Two cables, 4 and 5 mm thick, must get from inside a robot's upper arm to a flat spiral round its bend axis without touching the drive belt. Heights are from the arm's flat face. The cables come up through an opening 124 mm from the axis. The belt's two strands run 10.5 to 19.5 mm high, 22 to 24 mm either side of the centre line. The spiral lies 39 to 50 mm high round a reel that turns with the wrist and has flanges of 72 mm diameter at its foot and 87 mm at its top. The cover over it leaves about 48.5 mm of radius. Two M4 threads are 58 mm from the axis, ±12 mm, and a 3.6 mm wide tie must hold the cables where the spiral begins. 400 a year.

The part is a bent tube and a ring in one. No mould would release that simply, and 400 a year wouldn't pay for one, so it is printed in PA12.

The tube has an 11 mm bore for 9 mm of stacked cable and a 1.5 mm wall. It starts 18 mm below the arm's face, runs between the strands, and rises 39 mm from the axis. Its bends have 18 mm radius, 3.6 times the thicker cable.

The ring is 89 mm inside, 1 mm clear of the reel's upper flange, with a 2 mm wall. The play of the screws in their 4.5 mm holes lets it swing 1.2 mm sideways at the axis, enough to rub on that flange, so they are tightened only when the reel is in and the gap is even all round. A ledge inside it carries the outer turns and ends 1.5 mm from the lower flange. Below the ledge the wall is cut away to three legs, so that the belt passes between them. A window in the ledge lets the cables up to a post with a slot above and below it, where the tie grips. One foot takes both screws.

The model, in build123d:

```python
"""Cable duct. Heights run along y: the arm's flat face lies at y = 142, and the bend axis at x = 640, z = 0."""

import math
from dataclasses import dataclass, replace
from types import SimpleNamespace as Sizes
from build123d import *

WAYS = {"+X": Vector(1, 0, 0), "-X": Vector(-1, 0, 0), "+Y": Vector(0, 1, 0), "-Y": Vector(0, -1, 0), "+Z": Vector(0, 0, 1), "-Z": Vector(0, 0, -1)}
PITCH = {3: 0.5, 4: 0.7, 5: 0.8, 6: 1, 8: 1.25, 10: 1.5, 12: 1.75, 16: 2}  # ISO 261 coarse
CLEAR = {3: 3.4, 4: 4.5, 5: 5.5, 6: 6.6, 8: 9, 10: 11, 16: 18}  # ISO 273
LEAD_IN = 0.5
DRILL_POINT = 140
CENTRE = (0, 0)


def spot(way, level, point=CENTRE):
    """The point of a face that lies square to this way at this level."""
    xyz = list(point[:2])
    xyz.insert("XYZ".index(way[-1]), level)
    return Vector(*xyz)


def sense(way):
    return 1 if way[0] == "+" else -1


def back(way):
    return "+-"[way[0] == "+"] + way[1]


def facing(way, level, point=CENTRE):
    """The place at that point whose z runs along the way."""
    return Location(Plane(spot(way, level, point), x_dir=spot(way, 0, (1, 0)), z_dir=WAYS[way]))


def polar(radius, angle, centre=CENTRE):
    return centre[0] + radius * math.cos(math.radians(angle)), centre[1] + radius * math.sin(math.radians(angle))


def grid(firsts, seconds, *radius):
    return [(a, b, *radius) for a in firsts for b in seconds]


def grown(outline, by):
    return [(a, b, r + by) for a, b, r in outline]


@dataclass(frozen=True)
class Holes:
    """Like holes in one face; way points out of their mouths. kind: drill, tap, ream (H7), seat (H7, flat floor) or pocket."""
    way: str
    level: float
    points: list
    d: float
    depth: float
    kind: str = "drill"
    through: bool = False
    fine: float = 0
    turn: float = 0  # of the whole pattern, about z

    @property
    def pitch(self):
        return self.fine or PITCH[self.d]

    @property
    def drill(self):
        return round(self.d - self.pitch + 0.01, 1) if self.kind == "tap" else self.d - (0.25 if self.d > 5 else 0.1) * (self.kind == "ream")

    @property
    def drilled(self):
        """Depth of the drill's full diameter."""
        return self.depth + (0 if self.through else 2.5 * self.pitch if self.kind == "tap" else 1.5 * (self.kind == "ream"))

    @property
    def floor(self):
        return self.level - sense(self.way) * self.depth

    def places(self, lift=0):
        return [Rot(0, 0, self.turn) * facing(self.way, self.level + sense(self.way) * lift, p) for p in self.points]

    def cleared(self, grip):
        """The clearance holes of the piece that these threads hold down."""
        return Holes(self.way, self.level + sense(self.way) * grip, self.points, CLEAR[self.d], grip, through=True)

    def mating(self):
        return replace(self, way=back(self.way))

    def from_behind(self):
        return replace(self, way=back(self.way), level=self.floor)

    def below(self, d, depth, kind="pocket", through=False):
        return Holes(self.way, self.floor, self.points, d, depth, kind, through)


UPPER_ARM = 640
WRIST_CABLES = [Sizes(d=d, at=polar(19.3, angle)) for d, angle in ((4, -26), (4, -9), (5, 9), (5, 26))]  # the wrist's four cables; the first and the last run through this duct
TIE = Sizes(width=3.6, thick=1.1, head=(5.5, 4, 6.5), squeeze=0.2, play=0.3)  # head: length, height, width
BEAM_FACE = 142
BEND_AXIS = (UPPER_ARM, 0)
DUCT = Sizes(d=14, bore=11, start=(516, 124), run=151, bend=18, riser=39, foot=4)
DUCT_THREADS = Holes("+Y", BEAM_FACE, grid((582,), (-12, 12)), 4, 7, "tap")
SPIRAL = Sizes(floor=181, top=192, wall=2, flange=1.5)
DUCT_RING = Sizes(r=44.5, ledge=37.5, tie=220, window=(172, 227), openings=[(-50, 50), (70, 160), (200, 290)])


def band(outline):
    """The arcs (a, b, radius, from, to) of a band round the circles, counter-clockwise."""
    turns = set()
    for a, b, r in outline:
        for c, d, s in outline:
            if math.hypot(c - a, d - b) > abs(r - s):
                turns.add(round(math.degrees(math.atan2(d - b, c - a) - math.acos((r - s) / math.hypot(c - a, d - b))) % 360, 9) % 360)
    turns, arcs = sorted(turns) or [0], []
    for start, end in zip(turns, turns[1:] + [turns[0] + 360]):
        u, v = polar(1, (start + end) / 2)
        outermost = max(outline, key=lambda c: c[0] * u + c[1] * v + c[2])
        if arcs and arcs[-1][:3] == outermost:
            start = arcs.pop()[3]
        arcs.append((*outermost, start, end))
    if len(arcs) > 1 and arcs[0][:3] == arcs[-1][:3]:
        arcs[0] = (*arcs[0][:3], arcs.pop()[3] - 360, arcs[0][4])
    first = min(range(len(arcs)), key=lambda k: outline.index(arcs[k][:3]))
    return arcs[first:] + arcs[:first]


def sketch(axis, level, outline):
    """The outline as a face square to the axis."""
    arcs = band(outline)
    if len(arcs) == 1:
        return Face(Wire.make_circle(arcs[0][2], Plane(facing("+" + axis, level, arcs[0]))))
    points = [[spot(axis, level, polar(r, t, (a, b))) for t in (start, (start + end) / 2, end)] for a, b, r, start, end in arcs]
    return Face(Wire([e for p, q in zip(points, points[1:] + points[:1]) for e in (Edge.make_three_point_arc(*p), Edge.make_line(p[2], q[0]))]))


def tiers(axis, *levels):
    """A ruled loft through (level, outline)."""
    return Solid.make_loft([sketch(axis, *level).outer_wire() for level in levels], ruled=True)


def prism(axis, outline, start, end, edge=0, draft=0):
    """The outline drawn out from start to end, where it is smaller by the draft and has its edge rounded."""
    if draft:
        solid = tiers(axis, (start, outline), (end, grown(outline, -abs(end - start) * math.tan(math.radians(draft)))))
    else:
        solid = Solid.extrude(sketch(axis, start, outline), spot(axis, end - start))
    return solid.fillet(edge, edges_at(solid, axis, end)) if edge else solid


def edges_at(shape, axis, level):
    k = "XYZ".index(axis)
    return [e for e in shape.edges() if all(abs(tuple(e @ t)[k] - level) < 1e-4 for t in (0, 0.3, 0.6))]


def polygon(axis, points, start, end):
    return Solid.extrude(Face(Wire.make_polygon([spot(axis, start, p) for p in points])), spot(axis, end - start))


def block(xs, ys, zs):
    return Solid.make_box(*(max(v) - min(v) for v in (xs, ys, zs)), Plane((min(xs), min(ys), min(zs))))


def half_section(points):
    """A face through (radius, z), to be revolved about z."""
    return Face(Wire.make_polygon([(r, 0, z) for r, z in points]))


def spun(points):
    return Solid.revolve(half_section(points), 360, Axis.Z)


def cut(*shapes):
    add(list(shapes), mode=Mode.SUBTRACT)


def drill(*patterns):
    """Cuts these holes into the part that is being built."""
    for h in patterns:
        r, core = h.d / 2, h.drill / 2
        mouth = [(r + LEAD_IN, 0), (r, -LEAD_IN)] if h.kind in ("seat", "ream") else [(r, 0)]
        if h.through or h.kind in ("seat", "pocket"):
            end = [(0, -h.depth)]
        else:
            end = [(core, -h.depth), (core, -h.drilled)] * (h.kind != "drill") + [(0, -h.drilled - core / math.tan(math.radians(DRILL_POINT / 2)))]
        tool = spun([(0, 0), *mouth, (r, -h.depth), *end])
        cut(*(place * tool for place in h.places()))


def duct_course():
    """x, y and the way that the duct runs at each end of its bends."""
    d, (x, y), riser = DUCT, DUCT.start, UPPER_ARM - DUCT.riser
    return [(x, y, "+Y"), (x, d.run - d.bend, "+Y"), (x + d.bend, d.run, "+X"), (riser - d.bend, d.run, "+X"), (riser, d.run + d.bend, "+Y")]


SPIRAL_CABLES = [(-d / 2, below + d / 2, d / 2) for below, d in ((0, WRIST_CABLES[0].d), (WRIST_CABLES[0].d, WRIST_CABLES[-1].d))]
SPIRAL_HEIGHT = sum(2 * r for *_, r in SPIRAL_CABLES)
TIE_POST = grid((SPIRAL.wall / 2,), (SPIRAL.wall / 2, SPIRAL_HEIGHT - SPIRAL.wall / 2), SPIRAL.wall / 2)
RING_TIE_PLACE = Pos(UPPER_ARM, SPIRAL.floor, 0) * Rot(0, -DUCT_RING.tie, 0) * Pos(DUCT_RING.r, 0, 0)


def tie_post(place):
    """Slots the wall that is being built above and below a post for the tie."""
    half, slot = TIE.width / 2 + TIE.play, TIE.thick + TIE.play
    cut(place * block((-slot, SPIRAL.wall + slot), (-SPIRAL.flange, SPIRAL_HEIGHT + slot), (-half, half)))
    add(place * prism("Z", TIE_POST, -half, half))


def ring_sector(angles, start, end):
    first, last = angles
    return polygon("Y", [BEND_AXIS, *(polar(2 * DUCT_RING.r, a, BEND_AXIS) for a in (first, (first + last) / 2, last))], start, end)


s, g, course = SPIRAL, DUCT_RING, duct_course()
under, top, outside = s.floor - s.flange, s.top + s.flange, g.r + s.wall
with BuildPart() as duct:
    add(facing("+Y", 0, BEND_AXIS) * spun([(g.ledge, under), (g.r, under), (g.r, BEAM_FACE), (outside, BEAM_FACE), (outside, top), (g.r, top), (g.r, s.floor), (g.ledge, s.floor)]))
    cut(ring_sector(g.window, under, s.floor) & prism("Y", [(*BEND_AXIS, g.r)], under, s.floor), *(ring_sector(opening, BEAM_FACE, under) for opening in g.openings))
    tie_post(RING_TIE_PLACE)
    with BuildLine() as path:
        for a, b in zip(course, course[1:]):
            Line(a[:2], b[:2]) if a[2] == b[2] else TangentArc(a[:2], b[:2], tangent=WAYS[a[2]])
    extrude(sketch("Y", BEAM_FACE, [(*p, 6) for p in DUCT_THREADS.points]), DUCT.foot, dir=(0, 1, 0))
    for d, mode in ((DUCT.d, Mode.ADD), (DUCT.bore, Mode.SUBTRACT)):
        sweep(sketch("Y", DUCT.start[1], [(DUCT.start[0], 0, d / 2)]), path.wire(), mode=mode)
    drill(DUCT_THREADS.cleared(DUCT.foot))

result = duct.part
```
